Six of these per mower, 1800 a year: the lugs that hold a 10 mm clevis pin.

The hardest place is where an electric actuator pushes the rod that lifts the mowing deck. Two lugs stand side by side on a flat steel base, 48 mm long in the direction of the push. The pin's axis is 31 mm above the base. The pin's grip sets the pair's outer faces 32 mm apart, and the actuator's rod between them is 22 mm wide. The push is 3 kN at its peak, nearly parallel to the base, and the pin swings by less than 10 degrees.

Elsewhere a single lug faces a thicker plate and holds a cushioning spring's rod, with under 100 N. Everything is out in the weather, and the lugs stay on their base for life.

With 32 mm outside and a 22 mm rod inside, each lug can be at most 5 mm thick. I choose 4 mm S235 plate, which leaves 1 mm beside the rod on either side.

Each lug takes 1.5 kN at 31 mm height, so its foot sees 46.5 N m. I make the foot 44 mm long: 46,500 / (4 x 44² / 6) = 36 MPa. That also leaves 2 mm of base at each end for the weld. The pin bears on 10 x 4 mm, 38 MPa, acceptable for a joint that hardly turns.

From the foot the sides run straight up to a 13 mm radius round the pin, so there is about 8 mm of steel beyond the hole. The hole is 10.3 mm, which lets the pin through two lugs that were welded slightly out of line. The outline is symmetric, so the lug fits either side of a pair. Laser cutting finishes it in one step.

CAD program (CadQuery, mm):

```python
"""Ear."""

from math import acos, atan2, cos, degrees, dist, radians, sin
import cadquery as cq


def polar(radius, angle, centre=(0, 0)):
    return (centre[0] + radius * cos(radians(angle)), centre[1] + radius * sin(radians(angle)))


EAR_T = 4
EAR_W = 44
EAR_RISE = 31
PIN_HOLE = 10.3


def tangents(circles):
    """The outward direction of each straight of a band that runs anticlockwise round the circles."""
    return [degrees(atan2(b[1] - a[1], b[0] - a[0]) - acos((ra - rb) / dist(a, b))) for (a, ra), (b, rb) in zip(circles, circles[1:] + circles[:1])]


def band(workplane, circles):
    """The closed outline of such a band, drawn on the workplane."""
    ways = tangents(circles)
    outline = workplane.moveTo(*polar(circles[0][1], ways[-1], circles[0][0]))
    for k, (centre, radius) in enumerate(circles):
        after, after_radius = circles[(k + 1) % len(circles)]
        middle = ways[k - 1] + (ways[k] - ways[k - 1]) % 360 / 2
        outline = outline.threePointArc(polar(radius, middle, centre), polar(radius, ways[k], centre))
        outline = outline.lineTo(*polar(after_radius, ways[k], after))
    return outline.close()


result = (
    band(cq.Workplane("YZ"), [((1 - EAR_W / 2, 1), 1), ((EAR_W / 2 - 1, 1), 1), ((0, EAR_RISE), 13)])
    .moveTo(0, EAR_RISE)
    .circle(PIN_HOLE / 2)
    .extrude(EAR_T / 2, both=True)
)
```
